Design the coupling piece on top of a prosthetic foot, by which the prosthetist sets the foot's angle.

Datum: the aluminium foot adapter's flat top, z up. Above sits a standard receiver with a ball seat of 25 mm radius, centred at z = -16 mm. Its mouth is 31 mm wide, and it must tilt 7° each way. Four M8 set screws close in at z = 15 mm and bear on a standard pyramid: 16 mm square at its top, z = 19.5 mm, with faces that narrow downward at 8°. Below, the adapter offers two seats, 12 mm wide and 6.5 mm deep, at 11 mm to each side. An M6 screw of class 12.9 comes up through each.

A step puts 1500 N on the foot 116 mm ahead of the centre. Sweat and rain. 500 yearly.

The step makes 1500 N x 0.116 m = 174 N m. The pyramid narrows downward to 13.7 mm square at its root blend; if the neck alone took the moment, it would see 174,000 / 428 = 406 MPa at every step. That calls for steel: 420 tempered to 46 HRC, which also resists the points of the set screws. It is blackened.

The dome is turned, 36 mm across, and the four faces are milled. A 4 mm blend at their root spares the neck a sharp corner.

Over the screws the dome rises only 6.4 mm above the flat, too little for a sound M6 thread. Two bosses, 11.9 mm across and 6 mm long, make room for 8.5 mm of thread and also key the piece against twist. Levered over the dome's edge, 18 mm away, the moment pulls each screw with 4.8 kN. Tightened to 15 N m, each holds about 12 kN.

The part in CadQuery (millimetres):

```python
"""Foot pyramid. The origin is the centre of the ball seat, 16 mm below the adapter's flat top; z points up."""

import math
import cadquery as cq


def tan(degrees):
    return math.tan(math.radians(degrees))


SIDES = (-1, 1)
TAP_DRILL = {2: 1.6, 2.5: 2.05, 3: 2.5, 4: 3.3, 5: 4.2, 6: 5, 8: 6.8}
LEAD_IN = 0.5
SEAT_R = 25
DOME_R = 18
NECK_R, NECK_BLEND, PYRAMID_TOP, PYRAMID_HALF, FACE_LEAN, ROOT_Z, ROOT_BLEND = 9.5, 3, 35.5, 8, 8, 23, 4
MIDDLE_R = (DOME_R + NECK_R) / 2
DOME_Z, MIDDLE_Z, NECK_Z = (math.sqrt(SEAT_R**2 - r**2) for r in (DOME_R, MIDDLE_R, NECK_R))
FLANGE_TOP = 16
BOSS_Y = 11
BOSS_D = 12
BOSS_L = 6
BOSS_PLAY = 0.1
BOSS_ROOT = 0.5
BOSS_R, BOSS_Z, BOSSES = (BOSS_D - BOSS_PLAY) / 2, FLANGE_TOP - BOSS_L, [(0, side * BOSS_Y) for side in SIDES]
THREAD, THREAD_DEPTH, DRILL_DEPTH, DRILL_POINT = 6, 8.5, 10, 118

# Dome and neck
pyramid = (
    cq.Workplane("XZ")
    .moveTo(0, FLANGE_TOP)
    .lineTo(DOME_R, FLANGE_TOP)
    .lineTo(DOME_R, DOME_Z)
    .threePointArc((MIDDLE_R, MIDDLE_Z), (NECK_R, NECK_Z))
    .lineTo(NECK_R, PYRAMID_TOP - LEAD_IN)
    .lineTo(NECK_R - LEAD_IN, PYRAMID_TOP)
    .lineTo(0, PYRAMID_TOP)
    .close()
    .revolve(360, (0, 0), (0, 1))
    .edges(cq.selectors.BoxSelector((-1, -1, NECK_Z - 0.1), (1, 1, NECK_Z + 0.1)))
    .fillet(NECK_BLEND)
)

# Pyramid faces
face_cut = (
    cq.Workplane("XZ")
    .polyline([
        (PYRAMID_HALF + 6 * tan(FACE_LEAN), PYRAMID_TOP + 6),
        (PYRAMID_HALF - (PYRAMID_TOP - ROOT_Z) * tan(FACE_LEAN), ROOT_Z),
        (SEAT_R, ROOT_Z),
        (SEAT_R, PYRAMID_TOP + 6),
    ])
    .close()
    .extrude(DOME_R, both=True)
    .edges("|Y and <X")
    .fillet(ROOT_BLEND)
)
for quarter in range(4):
    pyramid = pyramid.cut(face_cut.rotate((0, 0, 0), (0, 0, 1), 90 * quarter))

# Bosses
boss = (
    cq.Workplane("XZ")
    .moveTo(0, BOSS_Z)
    .lineTo(BOSS_R - LEAD_IN, BOSS_Z)
    .lineTo(BOSS_R, BOSS_Z + LEAD_IN)
    .lineTo(BOSS_R, FLANGE_TOP - BOSS_ROOT)
    .tangentArcPoint((BOSS_ROOT, BOSS_ROOT))
    .lineTo(0, FLANGE_TOP)
    .close()
    .revolve(360, (0, 0), (0, 1))
)

# Drilled holes with their points and threads (at the major diameter)
drill_r = TAP_DRILL[THREAD] / 2
boss_thread = (
    cq.Workplane("XZ", origin=(0, 0, BOSS_Z))
    .polyline([
        (0, 0),
        (THREAD / 2, 0),
        (THREAD / 2, THREAD_DEPTH),
        (drill_r, THREAD_DEPTH),
        (drill_r, DRILL_DEPTH),
        (0, DRILL_DEPTH + drill_r / tan(DRILL_POINT / 2)),
    ])
    .close()
    .revolve(360, (0, 0), (0, 1))
)

for x, y in BOSSES:
    pyramid = pyramid.union(boss.translate((x, y, 0))).cut(boss_thread.translate((x, y, 0)))

result = pyramid
```
